The moving seal of a 25 µL syringe slides in a glass bore of 0.728 mm and must hold 69 bar without grease. With the plunger empty, its front face is the datum and rests on the needle's tail, which ends flush with the mouth of a 0.7 mm hole; a conical seat in the glass narrows to the straight bore 0.15 mm behind that face. A steel rod carries the seal on a barbed stem, which starts at 0.6 mm with a 0.35 mm nose and ends at a shoulder at 3.0 mm. The stem's core is 0.4 mm and its barbs are 0.5 mm. Sliding may take at most 2 N, yet friction alone has to hold a set dose against the plunger's weight of 0.011 N. Acetone, hexane and 115 °C occur. The quantity is 10,000 a year.

PTFE slides dry on glass and resists the solvents. The tip is a closed cap, drilled blind and turned to size from rod in one set-up, then pressed over the barbs.

Only a short land seals. It is 0.77 mm across, 0.04 mm over the bore, and runs from 0.15 to 0.65 mm, so it starts where the straight bore does. Nearly all of it is solid, ahead of the stem, so the barbs cannot swell it. It presses at about PTFE's yield, 12 MPa, 1.7 times the sample's pressure. With a friction of 0.08 the drag is 0.08 × 12 × π × 0.728 × 0.5 = 1.1 N.

The skirt is 0.65 mm outside with a 0.4 mm bore. Stretched over the barbs it reaches 0.716 mm and still clears the glass. The front face is also 0.65 mm, smaller than the 0.7 mm hole, so it stops on the needle.

The part in FreeCAD (millimetres):

```python
"""Plunger tip."""

import FreeCAD as App
import Part
from FreeCAD import Vector

SEAT_END = 0.15
EDGE = 0.1  # broken edges
TIP_D, TIP_BORE, TIP_FLOOR, TIP_REAR = 0.65, 0.4, 0.6, 3  # stretched over the barbs, it still clears the glass
LAND_D, LAND_FRONT, LAND_END = 0.77, SEAT_END, 0.65  # seals in the bore; solid, so the barbs do not swell it


def turned(*outline):
    """Revolves an outline of (radius, z) about the axis."""
    points = [Vector(r, 0, z) for r, z in outline]
    face = Part.Face(Part.makePolygon(points + points[:1]))
    return face.revolve(Vector(0, 0, 0), Vector(0, 0, 1), 360)


tip = turned((0, 0), (TIP_D / 2, 0), (LAND_D / 2, LAND_FRONT), (LAND_D / 2, LAND_END),
             (TIP_D / 2, LAND_END + EDGE), (TIP_D / 2, TIP_REAR), (0, TIP_REAR))
bore = Part.makeCylinder(TIP_BORE / 2, TIP_REAR - TIP_FLOOR, Vector(0, 0, TIP_FLOOR))

result = tip.cut(bore)
Part.show(result)
```
